Gear pins in our steering servo end in bosses of glass-filled nylon, and the pins would work loose there without help. We want a small insert for those ends: three per servo, 300,000 a year.

The pin is hardened steel, 1.5 mm across, and doesn't need to turn. The boss has a round hole, 4 mm across and 1.8 mm deep, with a 0.15 mm lead-in at its mouth. Taking the boss's open face as datum, the insert must not stand proud, because the nearest gear runs 0.05 mm away from it.

At stall the worst pin end pushes sideways with 170 N, and the direction reverses with the steering. Two of the three inserts are lowered onto standing pins together with a cover, so the fitter can't see the pins enter.

The insert's job is to spread load. A bare 1.5 mm pin would press on the nylon with 170 / (1.5 x 1.8) = 63 MPa, back and forth. On an insert 4 mm across and 1.7 mm long it is 170 / (4 x 1.7) = 25 MPa.

I make it from brass C360, turned on a bar lathe, which suits 300,000 small round pieces. The bore is reamed to 1.5 mm, so the pin sits without noticeable play.

The outside is 4.03 mm, 0.03 mm over the hole, and knurled to bite into the nylon. Both outer edges have a 0.1 mm chamfer, so either end starts in the boss. It is 1.7 mm long, within 0.05 mm either way, so the longest insert, 1.75 mm, still fits a hole that is 0.05 mm too shallow. At the hole's full 1.8 mm, an insert 0.05 mm too long in that hole would stand 0.1 mm proud, and the gear is 0.05 mm away; the pressure on the nylon would fall only to 170 / (4 x 1.8) = 24 MPa. It must be pressed in with a flat punch that stops on the boss's face, so that it ends flush and the gap is left at the hole's floor. Pushed to the floor it would lie 0.1 mm deep; the lowest gear's 3.2 mm end could follow it in, 0.05 + 0.1 = 0.15 mm down, and that gear's wheel, 0.15 mm above the boss, would rub on the nylon.

Since the cover goes on blind, one end of the bore opens to 1.7 mm. This catches a pin that stands up to 0.1 mm off centre, and marks the end that faces out.

The model, in build123d:

```python
"""Pin bush. Its outside is knurled, and is drawn plain"""

from build123d import *

PIN_D = 1.5
BUSH_D = 4
BUSH_PRESS = 0.03
BUSH_L = 1.7  # 0.1 less than the hole's depth, so that it can't stand proud
BUSH_MOUTH = 1.7
BUSH_EDGE = 0.1
BASE = (Align.CENTER, Align.CENTER, Align.MIN)

with BuildPart() as bush:
    Cylinder((BUSH_D + BUSH_PRESS) / 2, BUSH_L, align=BASE)
    chamfer(bush.edges().filter_by(GeomType.CIRCLE), BUSH_EDGE)
    Hole(PIN_D / 2)
    Cone(BUSH_MOUTH / 2, PIN_D / 2, (BUSH_MOUTH - PIN_D) / 2, align=BASE, mode=Mode.SUBTRACT)

result = bush.part
```
